Close the rear half of an exoskeleton's left ankle, so that neither fingers nor trouser hems reach its springs and stops. A front half will be matched to it on the crosswise plane through the pivot. All positions are from the pivot.

- The cover rides on the leg's rocker: arms 38 mm to the rear and 20 mm up, and a 25 mm square socket leaning 21° outward, its mouth 62 mm along that line. An 18 mm tube leaves it.
- The rocker's rear face, 12.5 mm back, has an M3 thread 26 mm up.
- Below, the foot's block is 30 mm wide. Its rear face is 38.5 mm back at 3 mm down and about 39 mm back at 24 mm down. It swings 11° each way and must not touch.
- A 2.6 mm wire runs up the side toward the wearer.
- Removable for adjusting the springs. Knocks from crutches, indoors.
- 40 a year.

The shape has to follow a straight fork at the bottom and a leaning tube at the top. Sintered PA12 gives that without a mould, which 40 a year wouldn't pay for. The shell is 1.6 mm thick, blended through five sections from 24 mm below the pivot to 66 mm above, each shifted further outward. A collar with an 18.6 mm bore closes it round the tube.

Inside, it clears the fork by 0.9 mm on the outer side and 3.4 mm on the inner, where the wire runs.

At 11° the block's rear face swings out to about 45 mm at the shell's lower edge, while the shell's inner face is at 42.4 mm. So I cut the rear wall away up to 4 mm below the pivot. The block only passes along the sides, so they stay lower: from 13 mm below the pivot at the rear they slant down to the lower edge.

The cover alone can't keep fingers out: with the heel swung 11° down, the block's top rear edge drops to 10 mm below the pivot, and a gap of about 8 mm behind it would let a fingertip in to the stop. Sides that slanted straight up to the rear wall's edge would leave over 5 mm open there too; these overlap the block's edge by about 3 mm. A lip on the cover would rub on the block, so I'm asking the block's designer for an aluminium strip 28 mm wide, glued to the block's rear face, its back edges bevelled 0.5 mm. The strip's back stands 40.5 mm behind the pivot, from 10 mm below it to 6 mm above. Above the block's top the strip is only 1 mm thick, with its front at 39.5 mm, and so passes the end of the rocker's arm by about 0.5 mm. It swings with the block, clears the shell by about 0.5 mm, and leaves a gap of only about 2 mm at the rear wall's edge and 4 mm at the corners. The cover keeps fingers out only with this strip on the block.

One M3 screw holds it. A post 8.8 mm across reaches in to the rocker's face, and the screw's head sits deep in it on a 2 mm floor, out of the way of crutches.

CAD program (build123d, mm):

```python
"""Left rear ankle cover."""

import cmath
import math
from functools import cache
from build123d import *

ROD_D = 18
STRUT_IN = 21
SOCKET_W = 25
SOCKET = (30, 62)
CLEAR = {2.5: 2.9, 3: 3.4, 4: 4.5, 5: 5.5, 6: 6.6}  # ISO 273
Y = Vector(0, 1, 0)
Z = Vector(0, 0, 1)
ON, UNDER = (Align.CENTER, Align.CENTER, Align.MIN), (Align.CENTER, Align.CENTER, Align.MAX)
CUT = Mode.SUBTRACT


def track(corners, closed=False):
    """Lines and arcs through corners (x, y) or (x, y, radius)."""
    points, count, bends = [complex(*c[:2]) for c in corners], len(corners), []
    for k, (corner, p) in enumerate(zip(corners, points)):
        if len(corner) < 3 or not closed and k in (0, count - 1):
            bends.append((p, p, []))
            continue
        before, after = (v / abs(v) for v in (p - points[k - 1], points[(k + 1) % count] - p))
        angle = cmath.phase(after / before)
        back = corner[2] * math.tan(abs(angle) / 2)
        bends.append((p - before * back, p + after * back, [(p - before * back, before, corner[2] * abs(angle), math.copysign(1 / corner[2], angle))]))
    stretches = []
    for (_, start, arc), (end, _, _) in zip(bends, bends[1:] + bends[:closed]):
        stretches += arc + ([(start, (end - start) / abs(end - start), abs(end - start), 0)] if abs(end - start) > 1e-6 else [])
    return stretches


def along(stretch, s, side=0):
    """The point s along a stretch and so far to its left."""
    start, heading, _, curve = stretch
    turn = cmath.exp(1j * curve * s)
    p = start + heading * ((turn - 1) / (1j * curve) if curve else s) + 1j * heading * turn * side
    return p.real, p.imag


def curves(stretches, side=0):
    return [Edge.make_three_point_arc(*(along(s, s[2] * f, side) for f in (0, 0.5, 1))) if s[3] else Edge.make_line(along(s, 0, side), along(s, s[2], side)) for s in stretches]


def facing_up(rim):
    face = Face(Wire(rim))
    return face if face.normal_at().Z > 0 else -face


def outline(corners):
    return facing_up(curves(track(corners, closed=True)))


def rect(x0, x1, y0, y1, *radius):
    return outline([(x0, y0, *radius), (x1, y0, *radius), (x1, y1, *radius), (x0, y1, *radius)])


def slab(face, low, high, plane=Plane.XY, mode=Mode.ADD):
    extrude(plane.offset(low) * face, amount=abs(high - low), dir=plane.z_dir * math.copysign(1, high - low), mode=mode)


def spot(point, way=Z):
    """A place on a face, its z pointing out of the face."""
    return Plane(point, z_dir=way).location


def lifted(spots, by):
    return [s * Pos(0, 0, by) for s in spots]


def drill(spots, d, depth):
    with Locations(*spots):
        Cylinder(d / 2, depth, align=UNDER, mode=CUT)


SOCKET_AXIS = Rot(0, -STRUT_IN, 0)
BOOT_SCREWS = [spot((0, way * SOCKET_W / 2, 26), Y * way) for way in (-1, 1)]


@cache
def ankle_cover(half):
    rows = [(-24, -17.5, 20, -44, 44), (2, -19, 20, -44, 44), (30, -28, 16, -32, 44), (50, -36, 7, -23, 40), (66, -38, -2, -18, 22)]
    screw = BOOT_SCREWS[half:half + 1]

    def sections(wall):
        return [Plane.XY.offset(z - wall * (z > 60)) * rect(x0 + wall, x1 - wall, y0 + wall, y1 - wall, 6 + max(z, 0) / 8 - wall) for z, x0, x1, y0, y1 in rows]

    with BuildPart() as cover:
        loft(sections(0))
        loft(sections(1.6), mode=CUT)
        with Locations(*screw):
            Cylinder(4.4, 40, align=ON)
        loft(sections(0), mode=Mode.INTERSECT)
        drill(lifted(screw, 40), 6.2, 38)
        drill(lifted(screw, 2), CLEAR[3], 2)
        for way in (-1, 1):
            # the end wall clears the block's swing; the sides stay below its top edge
            slab(outline([(way * 6, -25), (way * 39, -13, 2), (way * 39, -4, 2), (way * 50, -4), (way * 50, -25)]), -30, 30, Plane.YZ, CUT)
        with Locations(SOCKET_AXIS * Pos(0, 0, SOCKET[1])):
            with Locations((0, 0, 0.5)):
                Cylinder(12, 14, align=ON)
            Cylinder(ROD_D / 2 + 0.3, 40, mode=CUT)
        split(bisect_by=Plane.XZ, keep=(Keep.TOP, Keep.BOTTOM)[half])
    return cover.part


part = ankle_cover(1)

with BuildPart() as left:
    add(part.mirror(Plane.YZ))

result = left.part
```
